When a sorting robot backs into its dock, two brass strips at its tail take 25 A at 8.1 V, and this part holds and insulates them. The strips are 41 x 8 x 1.5 mm, lie level with their centres 9.8 mm apart, and each has M3 studs 15.5 mm either side of the middle; on the right-hand studs, as seen from the robot's nose, ring terminals 6 mm wide with barrels 7 mm further out are clamped behind, through metal spacers 5 mm across and 2 mm long. The tub has an opening 52.5 mm wide and 23 mm high, closed above by the cover, with side pockets for a 2 mm flange 62 mm wide, and its outer skin is a 120.5 mm radius whose centre is 110.3 mm ahead of the flange's back; 1,000 are needed a year.

Twenty-five amperes at a contact that may get dirty calls for a flame-retardant plastic, so this is PC-ABS V0. It is moulded, parted at the back of the flange.

- **Fixing:** the 2 mm flange slides down into the tub's pockets and the cover shuts it in, so it needs no screws.
- **Bezel:** a frame 52 wide surrounds the strips and follows the skin, up to 0.4 inside it. The live faces lie up to 6.3 deep.
- **Front rib:** 1.3 thick in the 1.8 gap between the strips, it stands 2 above their faces, so a metal scrap can't easily bridge them.
- **Back ribs:** three, 3.5 high, they part the terminals and stop them turning as their nuts are tightened.
- **Holes:** 5.3 on the terminal side for the spacers. Clamp force and current then pass through metal, and the plastic can't creep and loosen the joint.

The part in build123d (millimetres):

```python
"""Contact carrier.

The origin is on the floor, below the centre of the skin's radius; y runs toward the tail and z up, so the flange's back is at y = 110.3.
"""

from functools import cache
from math import radians, tan
from build123d import *

BODY_R = 120.5
SEAM_Z = 44
DECK_Z = 82
DRAFT = 1
M3_CLEAR = 3.4
DOCK_HALF, DOCK_Z, DOCK_Y, DOCK_WALL, DOCK_FLANGE = 26, 21, 110.3, 2, 31
STRIP_SIZE, STRIP_ZS, STUD_X, SPACER_D = (41, 8, 1.5), (27.6, 37.4), 15.5, 5
BARRIER_WALL, BARRIER_HIGH, BARRIER_XS = 1.3, 3.5, (12, 26)  # the ribs between the two poles


def slope(angle):
    return tan(radians(angle))


def at_y(y):
    """A plane across the robot, with x to the right and z up; it faces the nose."""
    return Plane.XZ.offset(-y)


def blade(length, wall, z0, z1, draft=0.5):
    """A rib along x that is wall thick at its edge z0 and grows toward its root z1."""
    grow = 2 * abs(z1 - z0) * slope(draft)
    with BuildPart() as rib:
        with BuildSketch(Plane.XY.offset(z0)):
            Rectangle(length, wall)
        with BuildSketch(Plane.XY.offset(z1)):
            Rectangle(length + grow, wall + grow)
        loft()
    return rib.part


def holes(plane, places, d, reach):
    """Round holes through whatever lies within reach of the plane."""
    with BuildPart() as pins:
        with BuildSketch(plane):
            with Locations(places):
                Circle(d / 2)
        extrude(amount=reach, both=True)
    return pins.part


@cache
def make_contact_carrier():
    """A flange that slides into the tub's pockets, and a bezel round the two charging strips. Ribs part the poles on both sides, and keep the terminals from turning."""
    middle, high = (DOCK_Z + SEAM_Z) / 2, SEAM_Z - DOCK_Z - 0.4
    back = Plane((0, DOCK_Y, middle), (1, 0, 0), (0, 1, 0))
    with BuildPart() as carrier:
        with BuildSketch(back):
            RectangleRounded(2 * DOCK_FLANGE, high, 0.8)
        extrude(amount=DOCK_WALL)
        with BuildSketch(back.offset(DOCK_WALL)):
            RectangleRounded(2 * DOCK_HALF, high, 0.8)
        extrude(amount=10, taper=DRAFT)
        with BuildSketch(back.offset(DOCK_WALL + 11)):
            RectangleRounded(2 * DOCK_HALF - 3.6, high - 3.2, 0.8)
        extrude(amount=-11, taper=DRAFT, mode=Mode.SUBTRACT)
        Cylinder(BODY_R - 0.4, 2 * DECK_Z, mode=Mode.INTERSECT)
        with Locations(back):
            add(blade(STRIP_SIZE[0], BARRIER_WALL, DOCK_WALL + BARRIER_HIGH, DOCK_WALL - 0.5, DRAFT))
            with Locations([(sum(BARRIER_XS) / 2, k * (STRIP_ZS[1] - STRIP_ZS[0])) for k in (-1, 0, 1)]):
                add(blade(BARRIER_XS[1] - BARRIER_XS[0], BARRIER_WALL, -BARRIER_HIGH, 0.5, DRAFT))
        for x, d in ((-STUD_X, M3_CLEAR), (STUD_X, SPACER_D + 0.3)):  # a spacer takes the terminal's clamp and current past the plastic
            add(holes(at_y(DOCK_Y), [(x, z) for z in STRIP_ZS], d, 3), mode=Mode.SUBTRACT)
    return carrier.part


result = make_contact_carrier()
```
